This part hangs a plug connector on the rear of a fan and lets it follow a board edge that may be 0.25 mm off in height or width.

Take the fan's rear face, its middle and the bay floor as datum. Two brass bushes, 4 mm in diameter, stand 4.0 mm out of the fan, 16 mm each side and 4.8 mm up; screw heads of 5.6 mm close their ends.

The connector's wings must lie 9.3 mm up when it hangs at its lowest, between 11.8 and 20 mm each side and from 0.2 to 6.7 mm behind the fan. Each has a notch underneath, 1.5 mm in from the outer end, 1 mm high, from 4.5 to 5.9 mm back. Two thread-forming 2 mm screws arrive 9 mm each side, 3.1 mm up, through a circuit board whose near face is 4.5 mm behind the fan. The board is 23.4 mm wide. Between it and the fan a sheet-metal lip, 12 mm wide, turns up behind the fan's middle; it reaches 1.9 mm up and 2.5 mm back.

Plugging takes about 8 N. The fan blows out through a round opening 38 mm wide, centred 20.8 mm up; block little of it. Any plastic must be V-0. 50,000 a year.

The float is in two eyes round the bushes. Each is 4.6 mm wide and 4.8 mm high on a 4 mm bush, which gives 0.3 mm each way across and 0.4 mm in height, more than the 0.25 mm asked. The eyes are 3.8 mm long on bushes of 4.0 mm, so the screw heads keep the holder on without clamping it, and it can tilt a little.

A block on each side carries the connector's wing. A nib on its top stands in the wing's notch, 0.25 mm clear fore and aft and 0.1 mm at its inner side, and catches the connector if the two small screws give. Those screws go into posts with 1.7 mm pilot holes that end at the board.

A tie 2 mm thick and 2.4 mm high joins the two sides low down, where it crosses only the bottom edge of the air outlet.

PA6-GF30 V0 is tough enough for thread-forming screws. All shapes but the nibs rise rearward from the flat face at the fan, with draft except on a few short ones (the tie, the pilot holes and the room for the screw heads), so they need no slides in the mould. Each nib overhangs the block's top 4.75 mm behind that face, so a finger on the fan-side mould half shapes its front. With the block's own draft, the top under that finger would slope 0.04 mm the wrong way and hold it. The strip of top in front of each nib therefore falls 0.5° toward the fan instead, from 9.29 mm up at the nib to 9.25 mm at the fan face, and the nibs need no slides either.

CAD program (OpenSCAD, mm):

```openscad
/*
Connector holder, hanging at its lowest: x runs across from the fan's middle, y up from the bay floor, z rearward from the fan's rear face.
*/

$fn = 96;

SHEET = 0.8;  // the sheet between the fan and the bay floor
DRAFT = 0.5;
FAN = 40;
FAN_DEEP = 28;
FAN_PITCH = 32;
FAN_X = 7;
AXIS_Z = SHEET + FAN / 2;
FAN_BACK = FAN_X + FAN_DEEP;
BOLT = FAN_PITCH / 2;
PLUG_X = 41.7;
WING_NOTCH = [1.4, 1, 1.5];
WING_NOTCH_Z = -0.8;
APRON_THICK = 1.2;
PLUG_SCREW_Y = 9;
PLUG_SCREW_Z = 3.1;
PLUG_PILOT = 1.7;
// the wings sit on the blocks, a nib in each notch
BLOCK_Y = [12.1, FAN / 2];
BLOCK_Z = [2.8, 9.35];
BLOCK_ROUND = 2;
NIB = [1.3, 0.8, 0.9];
FINGER_Z = 9.25;  // the block's top at the fan face, in front of the nib
BOSS_R = 3.3;
TIE_Z = [2.3, 4.7];
TIE_THICK = 2;
POST_R = 2.1;
FLOAT = [0.3, 0.4];
END_PLAY = 0.2;
BUSH_D = 4;
BUSH_OUT = 4;
BOARD_THICK = 1;
BOARD_X = PLUG_X - APRON_THICK;
BOLT_HEAD_D = 5.6;

long = PLUG_X - FAN_BACK;
post = BOARD_X - BOARD_THICK - FAN_BACK;
seat = BUSH_OUT - END_PLAY;
inner = BLOCK_Y[0];
outer = BLOCK_Y[1];
low = BLOCK_Z[0];
high = BLOCK_Z[1];
eye = AXIS_Z - BOLT - FLOAT[1];
room = BOLT_HEAD_D + 2 * FLOAT[0] + 0.1;
eps = 0.01;

// How far a drafted face leans in over this height.
function lean(height) = height * tan(DRAFT);

// A round body about z that has this radius at its foot, and narrows by the draft toward its top.
module drafted(radius, height) {
    cylinder(h = height, r1 = radius, r2 = radius - lean(height));
}

// A rectangular body about z that narrows by the draft toward its top.
module drafted_box(wide, deep, height) {
    linear_extrude(height = height, scale = [1 - 2 * lean(height) / wide, 1 - 2 * lean(height) / deep])
        square([wide, deep], center = true);
}

// It stands half in the block and half in the wing's notch.
module nib() {
    translate([
        FAN / 2 - WING_NOTCH[2] + 0.1,
        high - NIB[1],
        long + WING_NOTCH_Z - (WING_NOTCH[0] + NIB[2]) / 2
    ])
        cube([NIB[0], 2 * NIB[1], NIB[2]]);
}

// The mould's finger that shapes the nib's front; it draws out toward the fan, and so widens that way.
module finger() {
    translate([FAN / 2, FINGER_Z + NIB[1], -eps])
        drafted_box(
            2 * WING_NOTCH[2],
            2 * NIB[1],
            long + WING_NOTCH_Z - (WING_NOTCH[0] + NIB[2]) / 2 + eps
        );
}

// The drafted block, with its lower rear edge rounded.
module block() {
    round_z = long - BLOCK_ROUND;
    intersection() {
        translate([0, FAN / 2, 0])
            rotate([90, 0, 0])
                linear_extrude(height = FAN / 2)
                    polygon([
                        [inner, 0],
                        [outer, 0],
                        [outer - lean(long), long],
                        [inner + lean(long), long]
                    ]);
        rotate([90, 0, 90])
            linear_extrude(height = FAN)
                hull() {
                    polygon([[low, 0], [high, 0], [high - lean(long), long]]);
                    translate([low + lean(round_z) + BLOCK_ROUND / cos(DRAFT), round_z])
                        circle(r = BLOCK_ROUND);
                }
    }
}

module tie() {
    translate([-eps, TIE_Z[0], 0])
        cube([BOLT + eps, TIE_Z[1] - TIE_Z[0], TIE_THICK]);
}

module rib() {
    translate([(PLUG_SCREW_Y + BOLT) / 2, (TIE_Z[0] + TIE_Z[1]) / 2, 0])
        drafted_box(BOLT - PLUG_SCREW_Y, TIE_Z[1] - TIE_Z[0], seat);
}

module head_room() {
    translate([BOLT, eye + FLOAT[1] / 2 - room / 2, seat])
        linear_extrude(height = long)
            hull()
                for (side = [-1, 1])
                    translate([0, side * room / 2])
                        circle(d = room);
}

module bush_hole() {
    translate([BOLT, eye, -eps])
        hull()
            for (x = [-1, 1], y = [-1, 1])
                translate([x * FLOAT[0], y * FLOAT[1], 0])
                    cylinder(h = seat + 2 * eps, r1 = BUSH_D / 2, r2 = BUSH_D / 2 + lean(seat));
}

module pilot() {
    translate([PLUG_SCREW_Y, PLUG_SCREW_Z, -eps])
        cylinder(h = long, d = PLUG_PILOT);
}

module holder() {
    difference() {
        union() {
            difference() {
                block();
                finger();
            }
            nib();
            tie();
            rib();
            translate([BOLT, eye, 0])
                drafted(BOSS_R, seat);
            translate([PLUG_SCREW_Y, PLUG_SCREW_Z, 0])
                drafted(POST_R, post);
        }
        head_room();
        bush_hole();
        pilot();
    }
}

union() {
    holder();
    mirror([1, 0, 0])
        holder();
}
```
